The adjustable end of an AT5 belt, 32 mm wide, is held under a slide carriage's 16 mm thick deck and drawn tight there, with at least 4 mm of take-up left; it sees up to 1,040 N, and a belt tooth may carry 113 N. From two M4 lock screws, 20 mm either side of the belt's middle, and from the deck's underside, the carriage's end lies 46.5 mm toward the pull, with a notch 61 mm wide and 16.5 mm deep cut through the deck, whose floor has M4 threads 24 mm either side and 8 mm up. The belt's back bears on a groove roof 7 mm up and 33 mm wide, the channel below is 61 mm wide with ledges 10 mm down, and the next part begins 48 mm inward from the lock screws. We need 400 a year.

To tighten the belt from the carriage's end, the clamp needs something for the draw screws to push on. I give it two ears, 12 mm thick, that stand in the notch with their outer faces flush with the carriage and 4.5 mm of take-up behind them. Each M4 draw screw carries 520 N, about 59 MPa in its thread, and its head is sunk into the ear.

The belt leaves between the ears, through a gap of 37 mm. A bar joins them underneath and rises only 4 mm from the plate, which keeps it 0.8 mm below the belt's teeth. The rib has 13 grooves where 9.2 would carry the pull. It is 6.05 mm high, so it squeezes the belt while the 9 mm plate stays 0.5 mm clear of the deck. The whole clamp is milled from 6061-T6 bar, with ears and rib in one set-up so that the pull stays in line.

The model, in build123d:

```python
"""Tension clamp."""

import math
from build123d import *

CLEARANCE = {4: 4.5, 5: 5.5}  # ISO 273 medium
COUNTERBORE = {4: 8, 5: 10}
BELT_W, BELT_PITCH = 32, 5
BELT_BACK, BELT_LAND = 0.89, 0.61  # back outside the pitch line, land inside it
BELT_TOOTH_H = 1.2
BELT_TOOTH_TIP = 2.5
CARRIAGE_L = 160
DECK_Z = 44  # underside of the deck
BELT_GROOVE_Z = 51
CLAMP_SCREW_Y = 20
CLAMP_SCREW_SINK = 4.4
LOCK_X = -33.5
DRAW_Y = 24
DRAW_Z = 52
CLAMP_W, CLAMP_T = 60, 9
CLAMP_GAP, BELT_SQUEEZE = 0.5, 0.05  # a clamp stays clear of the deck, so that all the force of its screws squeezes the belt
CLAMP_Z = DECK_Z - CLAMP_GAP  # z = 0 on a clamp: its faces beside the rib
CLAMP_RIB_H = BELT_GROOVE_Z - BELT_BACK - BELT_LAND + BELT_SQUEEZE - CLAMP_Z
CLAMP_FLANK = 25  # AT5
TENSION_TEETH = 13
TENSION_RIB_X = 6  # from the lock screws
EAR_X, EAR_T, EAR_H, EAR_GAP = -CARRIAGE_L / 2 - LOCK_X, 12, 15.5, 37
BAR_H = 4  # the bar between the ears passes under the belt
UNDER = (Align.CENTER, Align.CENTER, Align.MAX)
SIDES = (-1, 1)


def sink(d, depth, lead_in=0):
    """A hole down from each place, with a chamfer at its mouth."""
    Cylinder(d / 2, depth, align=UNDER, mode=Mode.SUBTRACT)
    if lead_in:
        Cone(d / 2, d / 2 + lead_in, lead_in, align=UNDER, mode=Mode.SUBTRACT)


def rib_length(teeth):
    return teeth * BELT_PITCH + 1


def toothed_rib(x, teeth):
    """The rib that presses a belt end against the roof of the deck's groove, and grips its teeth in AT5 grooves."""
    mouth = BELT_TOOTH_TIP + 2 * BELT_TOOTH_H * math.tan(math.radians(CLAMP_FLANK))
    with BuildSketch(Plane.XZ, mode=Mode.PRIVATE) as rib:
        with Locations((x, CLAMP_RIB_H)):
            Rectangle(rib_length(teeth), CLAMP_RIB_H, align=(Align.CENTER, Align.MAX))
            with GridLocations(BELT_PITCH, 0, teeth, 1):
                Polygon((-mouth / 2, 0), (-BELT_TOOTH_TIP / 2, -BELT_TOOTH_H), (BELT_TOOTH_TIP / 2, -BELT_TOOTH_H), (mouth / 2, 0), align=None, mode=Mode.SUBTRACT)
    extrude(rib.sketch, amount=BELT_W / 2, both=True)


TENSION_END_X = TENSION_RIB_X + rib_length(TENSION_TEETH) / 2

with BuildPart() as clamp:
    with BuildSketch():
        with Locations((EAR_X, 0)):
            Rectangle(TENSION_END_X - EAR_X, CLAMP_W, align=(Align.MIN, Align.CENTER))
        with GridLocations(0, 2 * CLAMP_SCREW_Y, 1, 2):
            Circle(4 / 2, mode=Mode.SUBTRACT)  # M4
    extrude(amount=-CLAMP_T)
    toothed_rib(TENSION_RIB_X, TENSION_TEETH)
    with BuildSketch(Plane.YZ.offset(EAR_X)):  # two ears and the bar between them
        Rectangle(CLAMP_W, EAR_H, align=(Align.CENTER, Align.MIN))
        with Locations((0, BAR_H)):
            Rectangle(EAR_GAP, EAR_H, align=(Align.CENTER, Align.MIN), mode=Mode.SUBTRACT)
    extrude(amount=EAR_T)
    with Locations(*[Plane((EAR_X, side * DRAW_Y, DRAW_Z - CLAMP_Z), (0, 1, 0), (-1, 0, 0)) for side in SIDES]):
        sink(COUNTERBORE[4], CLAMP_SCREW_SINK)
        sink(CLEARANCE[4], EAR_T)

result = clamp.part
```
